A coreless motor in a tiny servo needs its pinion. Heights are from the motor's front face; mm.

The shaft is 0.7 across and ends at 2.2. A nose, 2.5 across, reaches 0.9. The motor is fitted with the pinion already on it, and passes from below through the 2.51 hole that centres the nose.

The pinion drives a moulded plastic wheel at 5.1:1, with centres 4.7 apart. The wheel has 51 teeth, module 0.15, 20 degrees, profile shift -0.04, tip 8.07, root 7.33, and lies between 1.2 and 2.0. It is lowered into mesh from above. Another gear passes overhead at 3.2.

Speed is up to 54,400 rpm and stall torque 0.85 N mm. 100,000 a year.

5.1:1 against 51 teeth means ten teeth. Unshifted, ten teeth at 20 degrees are undercut; they need a shift of at least 1 - 10 x sin²20 / 2 = 0.42. I take 0.7. That suits the 4.7 centres, leaves about 0.03 mm of backlash, and lifts the root to 1.24, so 0.27 of rim stays over the bore.

The tip is 1.97, which passes the 2.51 hole.

The tooth force is only 0.85 / 0.77 = 1.1 N, so free-cutting brass is enough, and it runs well on plastic. The blank is turned from bar and reamed to 0.69, a 0.01 press on the shaft. The teeth are then hobbed on a mandrel in that bore, so they run true to it at this speed.

It is 1.2 long, from 1.0 to 2.2, and covers the wheel with 0.2 to spare at each side. The tips are chamfered 0.15 at the upper end, where the wheel comes down. The bore has a 0.1 lead-in below.

CAD program (FreeCAD, mm):

```python
"""Motor pinion. z = 0 is its lower end, 1.0 above the motor's front face."""

import FreeCAD as App
import Part
from FreeCAD import Vector
from math import acos, cos, hypot, pi, radians, sin, sqrt, tan

FINE_LEAD_IN = 0.1
MOTOR_PINION = dict(teeth=10, module=0.15, pressure_angle=20, shift=0.7, tip_d=1.97, root_d=1.24)
MOTOR_PINION_L = 1.2
GEAR_CHAMFER = 0.15  # on the ends of teeth that slide into mesh
MOTOR_SHAFT_D = 0.7
MOTOR_PINION_BORE_D = MOTOR_SHAFT_D - 0.01


def tooth_outline(gear):
    """Involute spur teeth with fully rounded roots; the first tooth lies on +X."""
    angle, step = radians(gear["pressure_angle"]), 2 * pi / gear["teeth"]
    base = gear["module"] * gear["teeth"] / 2 * cos(angle)
    tip, root = gear["tip_d"] / 2, gear["root_d"] / 2
    involute = lambda a: tan(a) - a
    half = lambda r: (pi / 2 + 2 * gear["shift"] * tan(angle)) / gear["teeth"] + involute(angle) - involute(acos(min(base / r, 1)))
    at = lambda r, a: Vector(r * cos(a), r * sin(a), 0)
    rounding = gear["module"] / 2
    for _ in range(30):  # the circle that touches the root and both flanks; foot is where it leaves them
        centre = root + rounding
        gap, radial_gap = step / 2 - half(centre), step / 2 - half(base)
        roll = sqrt(max(centre**2 - base**2, 0)) - base * gap
        rounding, foot = (base * gap, hypot(base, roll)) if roll > 0 else (centre * sin(radial_gap), centre * cos(radial_gap))
    radii = [foot + (tip - foot) * f for f in (0, 0.1, 0.3, 0.6, 1)]

    def flank(a, side):
        curve = Part.BSplineCurve()
        curve.interpolate([at(r, a + side * half(r)) for r in radii])
        return curve.toShape()

    edges = []
    for k in range(gear["teeth"]):
        a = k * step
        edges += [
            flank(a, -1),
            Part.Arc(at(tip, a - half(tip)), at(tip, a), at(tip, a + half(tip))).toShape(),
            flank(a, 1),
            Part.Arc(at(foot, a + half(foot)), at(root, a + step / 2), at(foot, a + step - half(foot))).toShape(),
        ]
    return Part.Face(Part.Wire(edges))


def half_section(points):
    """A closed outline of (radius, z) points, ready to revolve about Z."""
    # on +Y, so that the seam of the revolved shape falls in a gap between teeth
    corners = [Vector(0, r, z) for r, z in points]
    return Part.Face(Part.makePolygon(corners + corners[:1]))


def tooth_chamfer(gear, z, size=GEAR_CHAMFER):
    """The section that chamfers the tips at their end z: the upper end, or with a negative size the lower."""
    tip, across = gear["tip_d"] / 2, abs(size)
    return half_section([(tip - across, z), (tip + across, z - 2 * size), (tip + across, z)])


pinion = tooth_outline(MOTOR_PINION).extrude(Vector(0, 0, MOTOR_PINION_L))
pinion = pinion.cut(tooth_chamfer(MOTOR_PINION, MOTOR_PINION_L).revolve(Vector(0, 0, 0), Vector(0, 0, 1), 360))

# Bore, with a 90 degree countersink at the lower end
pinion = pinion.cut(Part.makeCylinder(MOTOR_PINION_BORE_D / 2, MOTOR_PINION_L))
sink_r = MOTOR_PINION_BORE_D / 2 + FINE_LEAD_IN
pinion = pinion.cut(Part.makeCone(sink_r, 0, sink_r))

result = pinion
Part.show(result)
```
